Between a snow plow's thin blade and the arm that pushes it, something must spread the load; 60 a year. The blade is 810 mm wide and 2.5 mm thick, and its back is a cylinder of 337.5 mm radius. Two M10 bolts, 194 mm apart on one level line, hold it; take that line as datum. The arm is a channel 152 mm wide, centred between the bolts, and with its lift lugs it meets this part from 13° above the line to 5.5° below, measured about the cylinder's axis. At worst 282 N pushes back on one bottom corner of the blade, 405 mm from the middle.

A thin blade would dent over the narrow arm, so this is a saddle that fits its back. It is a 4 mm S355 plate, laser cut flat with its two 11 mm bolt holes and then rolled to a 337.5 mm inside radius.

It spans 15° either side of the bolt line, about 178 mm of arc, which takes in the whole footprint of arm and lugs. Its 240 mm width puts 23 mm of plate outside each bolt and leaves the nuts clear of the arm's walls.

The corner load rocks the blade about the saddle's end. With the far bolt holding it down, about 650 N presses there, 44 mm outside the arm. That is 28.6 N·m on 178 × 4² / 6 = 475 mm³, or 60 MPa averaged over the height. The arm's weld covers only part of that height, so local stress is well above this, and that is why I use S355.

CAD program (build123d, mm):

```python
"""Blade carrier. Origin on the axis of the roll; the bolts point along -z."""

from build123d import *

CLEAR = {3: 3.4, 4: 4.5, 5: 5.5, 6: 6.6, 8: 9, 10: 11, 12: 12.5}  # clearance holes
BLADE_T = 2.5
BLADE_R = 335
BLADE_BOLT = 10
BLADE_BOLT_X = 97
CARRIER_W, CARRIER_ARC, CARRIER_T = 240, 30, 4
CARRIER_R = BLADE_R + BLADE_T + CARRIER_T
HANG = (Align.CENTER, Align.CENTER, Align.MAX)


def rolled(plane, radius, thickness, start, sweep):
    """The section of a rolled sheet of that inside radius."""
    with BuildSketch(plane) as section:
        with BuildLine():
            CenterArc((0, 0), radius + thickness / 2, start, sweep)
        trace(line_width=thickness)
    return section.sketch


with BuildPart() as carrier:
    extrude(rolled(Plane.YZ, CARRIER_R - CARRIER_T, CARRIER_T, -90 - CARRIER_ARC / 2, CARRIER_ARC), amount=CARRIER_W / 2, both=True)
    with Locations((-BLADE_BOLT_X, 0), (BLADE_BOLT_X, 0)):
        Cylinder(CLEAR[BLADE_BOLT] / 2, 2 * CARRIER_R, align=HANG, mode=Mode.SUBTRACT)

result = carrier.part
```
